- A ramp rail is built from a box section above, 80 mm wide, and a flat bar below, also 80 mm wide. This part joins them on their common centre line.
- The gap between them is 35 mm high. It must stay open as a groove on both sides, because blocks 33 mm high slide in it.
- The blocks reach in from each edge: 21 mm on the inner side, 24 mm on the outer.
- Measured from the rail's rear end, the lower bar is 2,240 mm long.
- A stop block 70 mm long, 33 mm high and 25 mm thick is held flat against this part on the outer side by two M8 x 35 screws at mid-height, 1,798 and 1,838 mm from that end. It takes 5.8 kN along the rail.
- The rail carries 26 kN of shear.
- 80 a year, outdoors.

A plain flat bar, 35 x 12 mm, does this job. Its height sets the groove, so a stock size saves machining over 2,240 mm. It is S355, sawn to length and welded to the box and the lower bar.

On the outer side, leave both welds out from 1,775 to 1,861 mm from the rear end. The stop block sits there with only 1 mm above and below it, and a weld in the corner would hold it off the bar and cost its screws thread. The inner welds carry the shear alone over that length: 24 MPa on 12 mm is 288 N/mm, or 72 MPa in a weld with a 4 mm throat.

At 12 mm thick it leaves a groove 34 mm deep on each side. The inner block then clears it by 13 mm and the outer one by 10 mm.

Strength doesn't set the thickness: the 26 kN causes only about 24 MPa of shear in the joint. The stop's screws do. They reach 10 mm past the stop block, and the bar gives them thread over that whole length without their tips coming out into the inner groove. The two M8 holes go right through, so they are easy to tap and to clean.

The model, in FreeCAD:

```python
"""Rail web.

x runs forward along the rail, whose rear end is at x = -740; y and z are 0 on the bar's centre line.
"""

import FreeCAD as App
import Part
from FreeCAD import Vector

SIDES = (-1, 1)  # right, left
RAIL_X = (-740, 1682)
WEB = (12, 35)
KEEL_END = 1500
SLIDE_PLAY = 1  # above and below a block in the groove
SHOE = (100, WEB[1] - 2 * SLIDE_PLAY, 25)
STOP_L, STOP_SCREWS = 70, 40
TRAVEL = 1600
TROLLEY_SHOE_X = -607


def grid(dx, dy, x=0, y=0):
    """The corners of a rectangle about (x, y); two points if one side is 0."""
    return sorted({(x + i * dx / 2, y + j * dy / 2) for i in SIDES for j in SIDES})


STOP_X = TROLLEY_SHOE_X + TRAVEL + (SHOE[0] + STOP_L) / 2

web = Part.makeBox(
    KEEL_END - RAIL_X[0], WEB[0], WEB[1], Vector(RAIL_X[0], -WEB[0] / 2, -WEB[1] / 2)
)
for x, z in grid(STOP_SCREWS, 0, STOP_X):
    web = web.cut(Part.makeCylinder(8 / 2, 2 * WEB[0], Vector(x, -WEB[0], z), Vector(0, 1, 0)))

result = web
Part.show(result)
```
